A ring magnet on a gripper's piston tells outside switches where the jaws are. It is brittle and needs a cover that also takes the end-of-stroke knock. Datum: the rear face of the piston's hub, z = 0, rearward positive.

- Magnet: 12 outside, 9 inside, with its rear face at z 0.5. It must not be clamped hard.
- An M3 button-head bolt, head 5.7 across and 1.65 high, passes through on the axis and is tightened to 0.9 N m.
- Stop: a urethane washer, 11 x 7, with its face at z 12.05 when the piston is forward. The stroke is to be 11.
- The recess round the stop is 13 across.
- Inside the stop a pocket for the bolt's head, 6.2 across, goes down to z 13.65.
- Must not disturb the magnet's field.
- 1,000 a year.

Stroke and stop fix the thickness: 12.05 − 11 = 1.05 mm. So thin a piece is hard to hold twice, so it is turned complete on the bar. Aluminium 6061-T6 cuts well and leaves the magnetic field alone.

A spigot of 8.8 enters the magnet's bore and rests on the piston's hub. A flange, 12 across and 0.35 thick, covers the magnet. It begins at z 0.7, 0.2 behind the magnet, so that the bolt's force goes through spigot and hub and not through the magnet. Bought neodymium rings vary by up to 0.1 either way in thickness. With a gap of only 0.05, one that is 0.1 too thick would stand 0.05 past the flange's front face and be clamped by the bolt; with 0.2 it stays 0.1 clear. The magnet is glued to the piston, so it can't rattle in the gap.

The bolt head sits in a 6.2 counterbore on a floor of 0.6. It stands 0.6 + 1.65 − 1.05 = 1.2 mm out of the holder, and at the end of the stroke it reaches z 13.25, 0.4 short of the pocket's floor. At 0.9 N m the bolt pulls with about 1,500 N. Under the head there are 16.4 mm², so the floor sees about 91 MPa, which the alloy stands.

The flange also gives the urethane washer a flat ring to land on, outside the bolt head.

The model, in build123d:

```python
"""Magnet holder."""

from build123d import *

BOLT_HOLE = 3.4
BOLT_ROOM = 6.2
PISTON_HEAD = 3.2
PILOT_DEPTH = 3.4
PISTON_WEB = 0.8
MAGNET_D, MAGNET_BORE, MAGNET_T, MAGNET_PLAY = 12, 9, 1.5, 0.2
HOLDER_FLOOR, HOLDER_FLANGE, HOLDER_GAP = 0.6, 0.35, 0.2  # the gap keeps the bolt's force off the magnet, even one 0.1 too thick
PISTON_L = PILOT_DEPTH + PISTON_WEB
HUB_D = MAGNET_BORE - MAGNET_PLAY
HOLDER_L = PISTON_HEAD + MAGNET_T + HOLDER_GAP + HOLDER_FLANGE - PISTON_L

with BuildPart() as holder:
    Cylinder(HUB_D / 2, HOLDER_L, align=(Align.CENTER, Align.CENTER, Align.MIN))
    with Locations((0, 0, HOLDER_L)):
        Cylinder(MAGNET_D / 2, HOLDER_FLANGE, align=(Align.CENTER, Align.CENTER, Align.MAX))
        CounterBoreHole(BOLT_HOLE / 2, BOLT_ROOM / 2, HOLDER_L - HOLDER_FLOOR, HOLDER_L)

result = holder.part
```
